This piston switches the air in the first valve of a cornet, in a 17.00 mm brass casing bore, and moves 15 mm down when a finger presses with up to 3 N. Levels count toward the buttons from the lowest port, and angles run anticlockwise seen from the buttons: 11.5 mm tubes arrive at 280° level 0, at 195° level 7.5, and at 20° levels 0 and 19; at rest the first two are joined, and when pressed the 280° port joins the loop at level 0 and the 195° port the loop at level 19. A spring carrier with a flange 15.45 mm across and 1.2 mm thick sits centred on top with its underside at level 42, a fixed guide crosses the bore at level 49, the casing's floor is at -32.5, and 3,000 are needed a year for use in moist breath and oil.

Three air paths must cross a body 17 mm wide. I drill them in solid stainless 304 bar, which resists the breath and stays round for lapping. It is finished to 16.97 mm, so an oil film seals the 0.03 mm.

Each path is two 11 mm holes that meet at a corner; the corners lie 13.3 mm apart along the piston. The area is 95 mm² against 104 mm² in the tubes.

The middle path joins mouths only 100° apart. Its holes' inner edges meet 8.42 mm from the axis, under a face at 8.485 mm, which would leave a 0.06 mm bridge. A 6 mm window removes it, and the casing's wall closes the gap.

The body runs from level -10 to 45: it clears the guide by 4 mm at rest and the floor by 7.5 mm when pressed. A 15.5 mm counterbore, 3 mm deep, centres the carrier; another at the bottom saves weight.

CAD program (CadQuery, mm):

```python
"""First piston."""

from math import cos, radians, sin, tan
import cadquery as cq

LAP = 3
STROKE = 15
LEGS = 19
PISTON_D = 16.97
PISTON_BOTTOM = -10
PISTON_TOP = 45
PISTON_BORE = 15.5
SKIRT = 3.5
MID_PORT, LINK_LEAN, LOOP_LEAN, SECOND_LEAN, BELL_PORT, ENTRY_PORT = STROKE / 2, 15, 20, 45, 280, 90
PORTS = {1: (BELL_PORT, 180 + LINK_LEAN, LOOP_LEAN),  # angles of the low port, the middle port and the loop's two ports
         2: (180 + LINK_LEAN, -LINK_LEAN, SECOND_LEAN + LOOP_LEAN),
         3: (-LINK_LEAN, ENTRY_PORT, 180 + LOOP_LEAN)}
PASSAGE_D, PASSAGE_STEP, PASSAGE_SHIFT, PASSAGE_PAST = 11, 13.3, 1.8, 1.5
WINDOW_D, WINDOW_DEPTH, WINDOWS = 6, 2, {1: [1], 2: [], 3: [0]}  # these passages turn so close under the running face that a window joins their two mouths


def polar(radius, angle, z=0):
    return cq.Vector(radius * cos(radians(angle)), radius * sin(radians(angle)), z)


def drilled(d, plane, depth):
    """A hole along the plane's normal, with the drill's point behind the plane."""
    hole = (
        cq.Workplane("XZ")
        .polyline([(0, -d / 2 * tan(radians(31))), (d / 2, 0), (d / 2, depth), (0, depth)])
        .close()
        .revolve(360, (0, 0), (0, 1))
    )
    return hole.val().moved(cq.Location(plane))


def passages(valve):
    """Planes at the ends of the six holes that meet in pairs: straight through, into the loop, and out of it."""
    low, middle, loop = PORTS[valve]
    pairs = [((low, 0), (middle, MID_PORT)), ((low, STROKE), (loop, STROKE)), ((middle, MID_PORT + STROKE), (loop, LEGS + STROKE))]
    planes = []
    for k, pair in enumerate(pairs):
        corner = (polar(1, pair[0][0]) + polar(1, pair[1][0])) * PASSAGE_SHIFT + cq.Vector(0, 0, STROKE + (k - 1) * PASSAGE_STEP)
        for port in pair:
            direction = (polar(PISTON_D / 2, *port) - corner).normalized()
            planes.append(cq.Plane(origin=corner - direction * PASSAGE_PAST, normal=direction))
    return planes


def windows(valve):
    """Planes at the ends of the short holes that point from the running face to a passage's corner."""
    planes = []
    for k in WINDOWS[valve]:
        passage = passages(valve)[2 * k]
        corner = passage.origin + passage.zDir * PASSAGE_PAST
        direction = cq.Vector(corner.x, corner.y, 0).normalized()
        origin = direction * (PISTON_D / 2 - WINDOW_DEPTH) + cq.Vector(0, 0, corner.z)
        planes.append(cq.Plane(origin=origin, normal=direction))
    return planes


valve = 1

part = (
    cq.Workplane("XY", origin=(0, 0, PISTON_BOTTOM))
    .circle(PISTON_D / 2)
    .extrude(PISTON_TOP - PISTON_BOTTOM)
    .edges("%CIRCLE")
    .chamfer(0.3)
    .faces("<Z")
    .workplane(centerOption="CenterOfMass")
    .hole(PISTON_BORE, SKIRT)
    .faces(">Z")
    .workplane(centerOption="CenterOfMass")
    .hole(PISTON_BORE, LAP)
)
for plane in windows(valve):
    part = part.cut(drilled(WINDOW_D, plane, PISTON_D))
for plane in passages(valve):
    part = part.cut(drilled(PASSAGE_D, plane, PISTON_D))

result = part
```
